Inside a motor adapter, this piece squeezes a hub's slit tail onto an 11 mm motor shaft. The grip must pass 2.6 N m at the worst and run at 3,000 rpm. The tail is 16.98 mm across and 11 mm long, with two opposite 1 mm slits.

Measured from the piece's own middle, the tail has a 2.5 mm radial hole, square to the slits, by which the piece can be kept from sliding or turning while it is slack. The room around it is a 38 mm bore, which narrows to 32 mm over the last 0.6 mm at the piece's front end. A fitter's 3 mm hex key comes in from the side, parallel to that radial hole, along a line 11.5 mm from the axis. That is the only access once the motor is on. 1,500 a year.

One screw has to do it, on the line where the key arrives. An M4 x 12 of class 12.9 at 4.5 N m pulls about 5,600 N, which is too much for an 8.8, and with friction of 0.1 that holds roughly 5,600 x 0.1 x 0.011 = 6 N m, over twice the need.

The collar is C45 bar, turned to 32 mm by 10 mm with a 17 mm bore, then cross-drilled, tapped, slit and blackened. Its 1 mm chamfers clear the room's narrow end. A single 1 mm slit lies over one slit of the tail, and the screw crosses it 11.5 mm from the axis. The head sits in a pocket open to the outside, 5.5 mm from the slit's middle, which leaves about 6 mm of thread beyond the slit.

A 2 mm hole at mid-width holds a spring pin tightly. The pin reaches loosely into the tail's hole and keeps slit over slit while the motor goes in.

The model, in CadQuery:

```python
"""Clamp collar. z = 0 is the middle; the slit lies toward -y, and screw and pin come from -x."""

import cadquery as cq

BREAK = 0.3  # chamfer of small edges and of the mouths of holes
SCREW_D = 4
SCREW_CLEAR = 4.5
INNER_SINK_D = 7.5
TAIL_D = 17
SLIT_W = 1
COLLAR_D, COLLAR_W, COLLAR_CHAMFER = 32, 10, 1
CLAMP_OFFSET = 11.5  # the screw from the axis
CLAMP_SEAT = 5.5  # its head from the slit
COLLAR_PIN_D = 2

collar = (
    cq.Workplane("XY")
    .cylinder(COLLAR_W, COLLAR_D / 2)
    .edges("%CIRCLE")
    .chamfer(COLLAR_CHAMFER)
    .faces(">Z")
    .workplane(origin=(0, 0, 0))
    .hole(TAIL_D)
    .edges("%CIRCLE")
    .edges(cq.selectors.RadiusNthSelector(0))
    .chamfer(BREAK)
)

slit = (
    cq.Workplane("XY")
    .box(SLIT_W, COLLAR_D, COLLAR_W, centered=(True, False, True))
    .translate((0, -COLLAR_D, 0))
)

# the pocket for the head, open to the outside
pocket = (
    cq.Workplane("YZ", origin=(-CLAMP_SEAT, -CLAMP_OFFSET - COLLAR_W / 2, 0))
    .slot2D(COLLAR_W + INNER_SINK_D, INNER_SINK_D)
    .extrude(-COLLAR_D / 2)
)

screw_plane = cq.Workplane("YZ", origin=(-CLAMP_SEAT, -CLAMP_OFFSET, 0))
clearance = screw_plane.circle(SCREW_CLEAR / 2).extrude(CLAMP_SEAT)
thread = (
    cq.Workplane("YZ", origin=(-CLAMP_SEAT, -CLAMP_OFFSET, 0))
    .circle(SCREW_D / 2)
    .extrude(COLLAR_D)
)
pin = cq.Workplane("YZ").circle(COLLAR_PIN_D / 2).extrude(-COLLAR_D)

result = collar.cut(slit).cut(pocket).cut(clearance).cut(thread).cut(pin)
```
